On top of a robot's hood lies a service hatch. Its lid is also the place where the operator's small tablet rests and charges. Origin: the middle of the opening, on the hood's outer surface.

- Opening: 218 x 136 mm, corners of about 18 mm. The lid lies on the hood round it, on a foam seal squeezed to 1.1 mm. The hood falls by 10 degrees toward the robot's front here, along the opening's short sides.
- Fixing points: M4 threads at 86 mm to each side on the long centreline, their faces 14.9 mm below the surface.
- Tablet: 160 x 100 x 12 mm, with charging pads on its back, 12 mm from one long edge. They meet a sealed contact with an M16 thread.
- Spills and wipes; nothing may leak into the hatch.
- UV-C light from above.
- It must come off with a hex key.
- 400 a year.

Drawing the lid from 2 mm ABS sheet gives rim, flanks and floor in one skin, about 1.8 mm thick, with no joint that could leak. Paint protects it from UV-C.

The rim is 234 x 152 mm, so it laps the hood by 8 mm all round and presses the seal there. The pocket is 16 mm deep. With the seal at 1.1 mm, its floor then lies on the two threaded faces 14.9 mm down, and two screws through the floor pull the rim tight. Their 5.5 mm holes take sealing washers.

The flanks lean by 25 degrees, which suits the draw and leaves no steep corners to wipe. The floor is about 195 x 113 mm. The tablet lies between the two screws, whose washers leave 163 mm. The operator lays it against the foot of the lower flank, 55 mm down the slope from the middle, which stops it from sliding. Its pads are 88 mm from that edge, so the contact's 16.2 mm hole is 33 mm up the slope from the middle. With the hole at 38 mm, only friction would hold the tablet on the contact, and a jolt could let it slide down by about 5 mm and lose it.

CAD program (FreeCAD, mm):

```python
"""Tablet tray. Also the service hatch: two screws free it, and the fuses and battery plugs lie under it.

Drawn upside down: z = 0 is the rim's upper face, 2.9 mm above the hood's surface, and z points down into the hatch; y points up the hood's slope.
"""

import math
import FreeCAD as App
import Part
from FreeCAD import Vector

SIDES = (1, -1)
CLEAR = {3: 3.4, 4: 4.5, 5: 5.5, 6: 6.6, 8: 9}  # ISO 273, medium
TRAY_W = 234
TRAY_L = 152
TRAY_R = 26
TRAY_RIM = 12
TRAY_DEPTH = 16
TRAY_TAPER = 25
TRAY_CONTACT = (0, 33)  # under the tablet's pads when it lies against the lower flank
TRAY_WALL = 1.8
TRAY_SCREW_X = 86
SMALL_HOLE = 16.2


def tan(degrees):
    return math.tan(math.radians(degrees))


TRAY_SCREWS = [(s * TRAY_SCREW_X, 0) for s in SIDES]


def tray_outline(inset, z):
    x, y = TRAY_W / 2 - inset, TRAY_L / 2 - inset
    r = TRAY_R - inset
    cx, cy = x - r, y - r
    up = Vector(0, 0, 1)
    return Part.Wire([
        Part.makeLine(Vector(-cx, -y, z), Vector(cx, -y, z)),
        Part.makeCircle(r, Vector(cx, -cy, z), up, 270, 360),
        Part.makeLine(Vector(x, -cy, z), Vector(x, cy, z)),
        Part.makeCircle(r, Vector(cx, cy, z), up, 0, 90),
        Part.makeLine(Vector(cx, y, z), Vector(-cx, y, z)),
        Part.makeCircle(r, Vector(-cx, cy, z), up, 90, 180),
        Part.makeLine(Vector(-x, cy, z), Vector(-x, -cy, z)),
        Part.makeCircle(r, Vector(-cx, -cy, z), up, 180, 270),
    ])


def tray_form(grow):
    """The tray's pocket, upside down on the slab of its rim."""
    slab = Part.Face(tray_outline(0, grow)).extrude(Vector(0, 0, -10))
    inset = TRAY_RIM - grow * tan(45 - TRAY_TAPER / 2)
    top = grow + TRAY_DEPTH
    pocket = Part.makeLoft([
        tray_outline(inset, grow),
        tray_outline(inset + TRAY_DEPTH * tan(TRAY_TAPER), top),
    ], True, True)
    form = slab.fuse(pocket)
    form = form.makeFillet(3 + grow, [e for e in form.Edges if all(abs(v.Z - top) < 1e-4 for v in e.Vertexes)])
    rim = [f for f in form.Faces if len(f.Wires) == 2][0]
    inner = min(rim.Wires, key=lambda w: w.BoundBox.XLength)
    return form.makeFillet(5 - grow, inner.Edges)


def bore(points, z, diameter, reach=8):
    """Upright holes that reach so far up and down from a height."""
    return [Part.makeCylinder(diameter / 2, 2 * reach, Vector(x, y, z - reach)) for x, y in points]


tray = tray_form(TRAY_WALL).cut(tray_form(0))
for hole in bore(TRAY_SCREWS, TRAY_DEPTH, CLEAR[5]) + bore([TRAY_CONTACT], TRAY_DEPTH, SMALL_HOLE):
    tray = tray.cut(hole)

result = tray
Part.show(result)
```
